The plastic pilot housing of a solenoid valve needs a part that clamps it to the valve block.

Datum: the centre of the housing's outer face, 26.55 mm wide and 39.55 mm high; the housing tapers to this from 27 × 40 mm at the block. The block is bolted flat against an actuator, whose face lies at x = 13.5 and runs on past your part. A solenoid tube of 9 mm diameter stands out at (0, 1.5); its flange, 11 mm wide, lies flush in the housing and must be held down even when the coil is off. Two M3 screws pass through the housing at (−9.4, 15) and (9.4, −15). A loose pin at (4, 17.75) must not slide out.

The coil slides over the tube and sits flat against your part. It is 22 mm wide and reaches from 17.5 mm below the datum to 11.5 mm above. Pilot air at 8 bar pushes housing and tube away from the block with about 320 N. Splashes are normal; 6,000 a year.

A flat blank with three holes is a stamping. It is DC01 steel, 2 mm thick, zinc plated against splashes.

It measures 26.5 × 40 mm with 1.5 mm corners, almost exactly the housing's outer face, so it spreads the 320 N over the plastic and covers the pin's hole. At the 27 mm that the housing has at the block, its edge at x = 13.5 would have no gap to the actuator, and a plate that sits 0.1 mm off would keep the block from lying flat. The width of 26.5 mm leaves 0.25 mm. The tube passes through a 9.2 mm hole, which leaves 0.9 mm of its flange caught all round. The coil can therefore come off while the tube stays sealed.

One screw lies under the coil, so raised heads would tilt it. Both holes, 3.4 mm, are countersunk at 90° to 6.3 mm after stamping. The countersink takes 1.45 mm of the 2 mm thickness; a 1.5 mm sheet would leave next to no straight hole below it.

The part in build123d (millimetres):

```python
"""Pilot plate."""

from build123d import *

PLATE_W = 26.5  # 0.25 clear of the actuator's face
BLOCK_H = 40
COIL_AT = (0, 1.5)
END_SCREWS = [(-9.4, 15), (9.4, -15)]
PLATE_T = 2
PLATE_R = 1.5
PLATE_HOLE = 9.2
M3_CLEAR = 3.4
M3_SINK = 6.3

with BuildPart() as plate:
    with BuildSketch():
        RectangleRounded(PLATE_W, BLOCK_H, PLATE_R)
        with Locations(COIL_AT):
            Circle(PLATE_HOLE / 2, mode=Mode.SUBTRACT)
    extrude(amount=PLATE_T)
    with Locations(*[(*at, PLATE_T) for at in END_SCREWS]):
        CounterSinkHole(M3_CLEAR / 2, M3_SINK / 2, counter_sink_angle=90)

result = plate.part
```
